This is the link between shoulder and elbow of a food-handling robot. It lies at one side of both joints.

Datum: shoulder axis on the arm's mid-plane; x along both joint axes, z toward the elbow.
- Elbow axis at z = 455 mm, parallel to the shoulder's.
- Shoulder gear output: face at x = −106, 85 mm across, twelve M4 on 68 mm, a 4 mm dowel. Its fixed case, 110 mm across, reaches x = −96 with its screw heads.
- Elbow gear output: face at x = −94, 70 mm across, eight M4 on 56 mm, a 4 mm dowel. Its case, 90 mm across, reaches x = −86.
- Joint housings turn past at x = −70 and −64. On each sits a silicone band, 115 mm across at the shoulder and 98 mm at the elbow. It presses an acetal glide ring on the hub's end face, at x = −86.5 and −80.5, to keep water out.
- Output screws go in from the −x side. Snap-in covers with skirts of 83.8 and 71.8 mm then close those openings.
- Three cables, 9 mm wide together, run inside from joint to joint.
- Load: 81 Nm and 165 N at the elbow; peak 204 Nm at the shoulder.
- Smooth outside, washed daily; 50 a year.

A closed, smooth beam with a cable room inside suits a casting with one core. At 50 a year that means sand casting in A356, with the two hubs milled from both sides and the outside painted.

Stiffness matters more than strength. The beam is about 76 mm wide and 71 mm deep at its slimmest, with 8 mm walls. As a hollow ellipse its second moment is about 947,000 mm⁴. The 204 Nm peak then gives 8 MPa, and the stated elbow load bends it about 0.2 mm.

Each hub has a pocket 1 mm wider than the gear's case, then a pilot for the output. The webs under the screws are 9 mm at the shoulder and 8 mm at the elbow. Central holes of 26 and 21 mm pass the cables.

The outer mouths are 84 and 72 mm, which suits the covers and leaves every output screw in reach of a straight key. A groove in each mouth takes the cover's snap bead.

Beyond x = −147 the cable room starts 65 mm from the shoulder axis, which leaves 5 mm of wall where the milled bevel round the shoulder's cover passes it. Starting at 60 mm would leave only about 1.8 mm; a shifted sand core can use that up and let wash water in. At the elbow the room keeps the same distance from its hub, and nearly 8 mm is left.

The model, in CadQuery:

```python
"""Upper arm."""

import cadquery as cq
from math import cos, hypot, radians, sin

UPPER_ARM = 455
CLEAR = {2.5: 2.9, 3: 3.4, 4: 4.5, 5: 5.5, 6: 6.6, 8: 9}
LEAD_IN = 0.5
PILOT_DEPTH, SEAM = 3, 0.5
DOWEL_SLIDES = 4.03


class Size:
    """One joint size, with its own size of strain-wave gear."""

    def __init__(self, band, case_d, out_z, out_d, out_pcd, out_screws, web, tube):
        self.band = band
        self.case_d = case_d
        self.out_z = out_z
        self.out_d = out_d
        self.out_pcd = out_pcd
        self.out_screws = out_screws  # count, thread, length
        self.web = web
        self.tube = tube  # outside, bore
        self.web_top = out_z + web
        self.pocket_floor = out_z - PILOT_DEPTH
        self.cable_bore = tube[0] + 8
        self.dowel_angle = 180 / out_screws[0]
        self.dowel_hole = polar(out_pcd / 2, self.dowel_angle)


class Hub:
    """The end of a link, bolted to a gear's output. Lengths count from the cartridge's seat."""

    def __init__(self, size, radii, face, mouth):
        self.size = size
        self.radii = radii  # at the joint, at the cover
        self.face = face
        self.mouth = mouth


def polar(r, angle):
    return r * cos(radians(angle)), r * sin(radians(angle))


LARGE = Size(band=16, case_d=110, out_z=36, out_d=85, out_pcd=68, out_screws=(12, 4, 16), web=9, tube=(18, 15))
MEDIUM = Size(band=16, case_d=90, out_z=30, out_d=70, out_pcd=56, out_screws=(8, 4, 14), web=8, tube=(13, 10.5))

SHOULDER_SIDE, ELBOW_SIDE = 70, 64  # centre to the barrel's joint face
CAST_WALL = 6
UPPER_ARM_WALL = 8
STOCK = 2.5
LINK_BREAK = 0.3  # on the links' edges where a milled face meets the skin
UPPER_ARM_ROWS = [(-8, -153, -88, 48, 54.5, -1), (25, -161, -88, 46, 54, -1), (70, -167, -88, 42, 51, -0.7), (140, -167, -88, 36, 44, -0.2), (215, -163, -87, 31, 39, 0),
                  (290, -157, -86, 30, 38, 0), (350, -151, -85, 31, 39, -0.1), (405, -143, -83, 34, 42, -0.6), (440, -137, -82, 38, 45, -1), (462, -134, -82, 40, 46, -1)]

SHOULDER_HUB = Hub(LARGE, (58, 54), 86, 84)
ELBOW_HUB = Hub(MEDIUM, (49.5, 46), 73, 72)
MOUTH_DEPTH = 9
BEAD_AT = 8
BEAD_WIDTH = 2.5


def in_between(rows, step):
    """Rows at even steps, on smooth curves through the given ones."""
    rates = [[(v - u) / (b[0] - a[0]) for u, v in zip(a, b)] for a, b in zip(rows, rows[1:])]
    slopes = [rates[0], *([2 * p * q / (p + q) if p * q > 0 else 0 for p, q in zip(a, b)] for a, b in zip(rates, rates[1:])), rates[-1]]
    count = round((rows[-1][0] - rows[0][0]) / step)
    for i in range(count + 1):
        s = rows[0][0] + (rows[-1][0] - rows[0][0]) * i / count
        k = max(j for j in range(len(rows) - 1) if rows[j][0] <= s)
        h = rows[k + 1][0] - rows[k][0]
        t = (s - rows[k][0]) / h
        yield [(1 + 2 * t) * (1 - t) ** 2 * a + t * (1 - t) ** 2 * h * p + t * t * (3 - 2 * t) * b + t * t * (t - 1) * h * q for a, b, p, q in zip(rows[k], rows[k + 1], slopes[k], slopes[k + 1])]


def both_sides(points, knots):
    """The two sides of an outline, from its points at y >= 0."""
    speeds = [(a - b).Length / abs(p - q) for a, b, p, q in ((*points[:2], *knots[:2]), (*points[-2:], *knots[-2:]))]
    return [
        cq.Edge.makeSpline(
            [cq.Vector(p.x, side * p.y, p.z) for p in points],
            tangents=[cq.Vector(0, side * speeds[0], 0), cq.Vector(0, -side * speeds[1], 0)],
            parameters=knots,
            scale=False,
        )
        for side in (1, -1)
    ]


def lofted(sections):
    """The solid through such outlines, its second side the mirror image of the first."""
    wires = [cq.Wire.assembleEdges(pair) for pair in sections]
    side = max(cq.Solid.makeLoft(wires).Faces(), key=lambda f: f.Center().y)
    ends = [cq.Face.makeFromWires(wire) for wire in (wires[0], wires[-1])]
    shell = cq.Shell.makeShell([side, side.mirror("XZ"), *ends])
    return cq.Workplane(obj=cq.Solid.makeSolid(shell).fix())


BEAM_KNOTS = [0, 13, 24, 28, 32, 45, 65, 82, 95, 108, 121]


def beam_section(z, outer, inner, face, half, form):
    """A crowned outer face with crisp edges, and sides that swell and close round the inner face."""
    t, square, round_ = inner - outer, max(-form, 0), max(form, 0)
    flank = [(0, 0), (0.4, 0.45 * face), (1.2, face - 5), (2.6, face - 1.4), (6, face + 0.9), (0.28 * t, face + 0.7 * (half - face)), (0.58 * t, half),
             ((0.83 + 0.03 * square) * t, (0.94 + 0.06 * square) * half), ((0.955 + 0.015 * square) * t, (0.7 + 0.16 * square) * half), (0.99 * t, (0.35 + 0.1 * square) * half), (t, 0)]
    points = []
    for (x, y), knot in zip(flank, BEAM_KNOTS):
        c, s = polar(1, 180 * knot / BEAM_KNOTS[-1])
        points.append(cq.Vector(outer + x + round_ * (t / 2 * (1 - c) - x), y + round_ * (half * s - y), z))
    return both_sides(points, BEAM_KNOTS)


def beam(rows, wall=0):
    """The loft through the rows or, with a wall, the room inside it."""
    rows = list(in_between(rows, 12))
    sections = []
    for before, (z, outer, inner, face, half, form), after in zip(rows[:1] + rows, rows, rows[1:] + rows[-1:]):
        lean = [hypot(1, (after[k] - before[k]) / (after[0] - before[0])) for k in (1, 2)]
        sections.append(beam_section(z, outer + wall * lean[0], inner - wall * lean[1], face - 0.8 * wall, half - wall, form))
    return lofted(sections)


def hub_plane(side, z):
    """The seat of a barrel's cartridge, seen from the link that it carries."""
    return cq.Plane(origin=(-side, 0, z), xDir=(0, 0, 1), normal=(-1, 0, 0))


def half_section(plane):
    """The workplane for the profile of a round piece: x is the radius, y the height over the seat."""
    return cq.Workplane(cq.Plane(origin=plane.origin, xDir=plane.xDir, normal=-plane.yDir))


def revolved(plane, corners):
    return half_section(plane).polyline(corners).close().revolve(360, (0, 0, 0), (0, 1, 0))


def hub_body(plane, hub):
    """A link's end, which narrows toward its cover."""
    start, end, (r0, r1) = hub.size.band + SEAM, hub.face, hub.radii
    return (
        half_section(plane)
        .moveTo(r0, start)
        .spline([(r0 - 0.2 * (r0 - r1), (start + end) / 2), (r1, end)], includeCurrent=True)
        .lineTo(0, end)
        .lineTo(0, start)
        .close()
        .revolve(360, (0, 0, 0), (0, 1, 0))
        .edges("%CIRCLE")
        .chamfer(LINK_BREAK)
    )


def drum(plane, d, z0, z1):
    return cq.Workplane(plane).workplane(offset=z0).circle(d / 2).extrude(z1 - z0)


UPPER_ARM_ENDS = [(hub_plane(SHOULDER_SIDE, 0), SHOULDER_HUB), (hub_plane(ELBOW_SIDE, UPPER_ARM), ELBOW_HUB)]


def link_room(rows, ends, wall):
    """The cored room of a beam, which opens into each hub between web and cover."""
    room = beam(rows, wall)
    for plane, hub in ends:
        floor, roof = hub.size.web_top + STOCK, hub.face - MOUTH_DEPTH
        room = room.cut(drum(plane, hub.size.case_d + 11, 0, floor))
        room = room.cut(drum(plane, 2 * hub.radii[1] + 22, roof, hub.face + 30))  # leaves a wall behind the milled bevel round the cover
        room = room.union(drum(plane, 2 * (hub.radii[1] - CAST_WALL + 0.5), floor, roof))
    return room


def gear_pocket(s):
    """The room for a gear's ring and screw heads, the pilot for its output, and the way for its cables."""
    r, pilot = s.case_d / 2 + 0.5, s.out_d / 2
    return [(0, s.band), (r, s.band), (r, s.pocket_floor), (pilot + LEAD_IN, s.pocket_floor), (pilot, s.pocket_floor + LEAD_IN), (pilot, s.out_z),
            (s.cable_bore / 2, s.out_z), (s.cable_bore / 2, s.web_top + 1), (0, s.web_top + 1)]


def output_holes(plane, s):
    web = cq.Workplane(plane).workplane(offset=s.out_z)
    screws = web.polarArray(s.out_pcd / 2, 0, 360, s.out_screws[0]).circle(CLEAR[s.out_screws[1]] / 2).extrude(s.web)
    dowel = web.pushPoints([s.dowel_hole]).circle(DOWEL_SLIDES / 2).extrude(s.web)
    return screws, dowel


def mouth_profile(hub):
    """The cover's flat with its bevel, its bore and the groove for its bead."""
    r, flat, groove = hub.mouth / 2, hub.radii[1] + 1, hub.face - BEAD_AT
    return [(0, hub.size.web_top), (r, hub.size.web_top), (r, groove - BEAD_WIDTH), (r + 0.6, groove - BEAD_WIDTH), (r + 0.6, groove), (r, groove),
            (r, hub.face - 1), (r + 1, hub.face), (flat, hub.face), (flat + 10, hub.face + 10), (flat + 10, hub.face + 20), (0, hub.face + 20)]


link = beam(UPPER_ARM_ROWS)
for plane, hub in UPPER_ARM_ENDS:
    link = link.union(hub_body(plane, hub))
link = link.cut(link_room(UPPER_ARM_ROWS, UPPER_ARM_ENDS, UPPER_ARM_WALL))
for plane, hub in UPPER_ARM_ENDS:
    link = link.cut(revolved(plane, gear_pocket(hub.size)))
    link = link.cut(revolved(plane, mouth_profile(hub)))
    for holes in output_holes(plane, hub.size):
        link = link.cut(holes)

result = link
```
